- Turns a hanging launcher turret about a vertical axis and forms the spacer between its bearing hub and its base plate.
- Datum: pan axis, z = 0 at the upper end face.
- Belt: HTD 5M, 9 mm wide, 48 teeth, running between z = -3 and -12. Motor torque 2.0 N m at peak, ratio 1:1.
- Above: a 1 mm loose flange, then a hub with a 53.95 mm pilot that reaches 2 mm into this part.
- Below: a flat plate at z = -29.
- Six M3 screws on a 62 mm circle pass from plate to hub.
- Inside: a slip ring 52 mm across, from z = -29 to -3.
- Hangs a 2.4 kg turret; end-stop hits reach 3 g.
- Two are needed each year, for dry indoor use.

The part has to be a toothed ring, a spacer and a housing at once, and all of that is round. I turn it from 6061-T6, mill the 48 grooves and anodise it.

The 54 mm bore fits the hub's pilot and clears the slip ring by 1 mm all round. The toothed rim is 75.25 mm across and 13 mm long, which gives the 9 mm belt room to wander. An 80 mm flange below the teeth keeps the belt from dropping. The upper end stays open so that the cutter can enter the grooves, and the loose flange closes it afterwards.

Below the flange the body drops to 70 mm. That leaves 2.3 mm of metal on either side of the 3.4 mm screw holes. At peak torque the belt pulls 2.0 / 0.038 = 53 N, spread over about 24 teeth, so aluminium teeth are ample.

CAD program (build123d, mm):

```python
"""Pan pulley."""

import math
from build123d import *

CLEAR = {2.5: 2.9, 3: 3.4, 4: 4.5, 5: 5.5, 6: 6.6, 8: 9}
LEAD_IN = 0.5
LOWER_PLATE_TOP, LOWER_HUB_FLANGE_D, LOWER_HUB_PCD = -213, 70, 62
PULLEY_TEETH, BELT_PITCH, PULLEY_TOP, TOOTH_W, GROOVE_W, GROOVE_DEPTH = 48, 5, -184, 13, 3.3, 2.2  # HTD 5M
PULLEY_D = PULLEY_TEETH * BELT_PITCH / math.pi - 1.14
PULLEY_FLANGE_D = 80
PULLEY_FLANGE_T = 2
PULLEY_BORE = 54
UP = (0, 0, 1)
RIGHT = (1, 0, 0)
BACK = (0, 1, 0)


def polar(r, angle):
    return r * math.cos(math.radians(angle)), r * math.sin(math.radians(angle))


def bolt_circle(pcd, count, start=0.0, at=(0, 0)):
    return [(at[0] + x, at[1] + y) for x, y in (polar(pcd / 2, start + 360 * k / count) for k in range(count))]


def facing(at, way, x=None):
    """A place whose z points along way."""
    return Location(Plane(at, x or (BACK if abs(way[0]) > 0.9999 else RIGHT if abs(way[0]) < 1e-6 else Vector(UP).cross(Vector(way))), way))


def bores(points, way, d, depth):
    """Flat-ended holes that enter at the points from the side way."""
    with Locations(*[facing(p, way) for p in points]):
        Cylinder(d / 2, depth, align=(Align.CENTER, Align.CENTER, Align.MAX), mode=Mode.SUBTRACT)


def raised(points, z):
    return [(x, y, z) for x, y in points]


def turned(section, mode=Mode.ADD):
    """Revolves a half section of (diameter, z) about z."""
    revolve(Face(Wire.make_polygon([(d / 2, 0, z) for d, z in section])), Axis.Z, mode=mode)


LOWER_HUB_SCREWS = bolt_circle(LOWER_HUB_PCD, 6, 30)
TOOTHED_RIM = [(PULLEY_FLANGE_D, -TOOTH_W - PULLEY_FLANGE_T), (PULLEY_FLANGE_D, -TOOTH_W), (PULLEY_D, -TOOTH_W), (PULLEY_D, 0)]
GROOVE_CENTRE = PULLEY_D / 2 - GROOVE_DEPTH + GROOVE_W / 2
PAN_PULLEY_END = LOWER_PLATE_TOP - PULLEY_TOP
PAN_PULLEY_OUTSIDE = [(LOWER_HUB_FLANGE_D - 1, PAN_PULLEY_END), (LOWER_HUB_FLANGE_D, PAN_PULLEY_END + LEAD_IN), (LOWER_HUB_FLANGE_D, TOOTHED_RIM[0][1]), *TOOTHED_RIM]
PAN_PULLEY_INSIDE = [(PULLEY_BORE, PAN_PULLEY_END), (PULLEY_BORE, -LEAD_IN), (PULLEY_BORE + 1, 0)]


def belt_grooves():
    with BuildSketch() as grooves:
        with PolarLocations(GROOVE_CENTRE + GROOVE_DEPTH, PULLEY_TEETH):
            SlotCenterToCenter(2 * GROOVE_DEPTH, GROOVE_W)
    return grooves.sketch


grooves = belt_grooves()
with BuildPart() as pulley:
    turned(PAN_PULLEY_OUTSIDE + PAN_PULLEY_INSIDE[::-1])
    extrude(grooves, -TOOTH_W, mode=Mode.SUBTRACT)
    bores(raised(LOWER_HUB_SCREWS, 0), UP, CLEAR[3], -PAN_PULLEY_END)

result = pulley.part
```
